Inside a robot's forearm, two 3.2 mm cables run side by side across a spinning pulley and then dive through its centre; they must never touch it. Heights are from the forearm's flat cheek, and positions from the pulley's axis, with x towards the motor that drives it. The pulley, about Ø38, ends at 9 mm; the inside of the outer cover is at 14.5 mm, falling to 14.3 mm at x = 50. The cables enter a Ø16 tube on the axis, which turns with the wrist and ends at 11.2 mm. The cables come from a clamp that ends at x = 62, with their middles 10 mm above the cheek. The belt's two runs lead off along x, with their teeth 17 mm either side of the axis, and the cheek has M3 threads between them at x = 45, y = ±12.5 mm. The need is 800 a year.

Between pulley and cover there are 5.5 mm, and the cables take 3.2 of them. A plastic tray would be thick for what is left, so I laser cut a flat guard from 1 mm steel, deburr it and zinc plate it. Set 10 mm above the cheek, it clears the pulley by 1 mm and leaves the cables 0.1 to 0.3 mm under the cover.

The plate is 66 x 34 mm and reaches from x = -16 to 50. It covers the side from which the cables come, and its fixing lies beyond the pulley. Two M3 screws hold it on Ø6 sleeves, which stand between the belt's runs. A Ø18 hole leaves 1 mm round the turning tube, whose end stands 0.2 mm above the plate, so the cables pass onto the tube's mouth and not over the hole's cut edge.

The plate's outer end needs more than deburring. From their clamp the cables climb 2.6 mm in 12 mm and bear on the edge at x = 50, where a corner that is only deburred can chafe through their jackets. So the upper edge has a 0.5 mm radius, smoothed before plating. It runs round the whole outline, and so has no end on which a jacket could catch.

The part in CadQuery (millimetres):

```python
"""Lead guard. Its underside lies on z = 0, which is 10 mm above the cheek; the pulley's axis is at x = y = 0."""

import cadquery as cq

CLEAR = {2.5: 2.9, 3: 3.4, 4: 4.5, 5: 5.5, 6: 6.6, 8: 9, 10: 11}
R5_BORE = 17

GUARD = (66, 34, 5)
GUARD_MID = 17
GUARD_SHEET = 1
GUARD_EDGE = 0.5  # radius of the upper outer edge, on which the cables bear at x = 50; smoothed before plating
GUARD_SCREWS = ((45, -12.5), (45, 12.5))

width, length, radius = GUARD

plate = (
    cq.Workplane("XY")
    .center(GUARD_MID, 0)
    .rect(width, length)
    .extrude(GUARD_SHEET)
    .edges("|Z")
    .fillet(radius)
    .faces(">Z")
    .edges()
    .fillet(GUARD_EDGE)
)

holes = (
    cq.Workplane("XY")
    .pushPoints(GUARD_SCREWS)
    .circle(CLEAR[3] / 2)
    .extrude(GUARD_SHEET)
    .union(cq.Workplane("XY").circle((R5_BORE + 1) / 2).extrude(GUARD_SHEET))
)

result = plate.cut(holes)
```
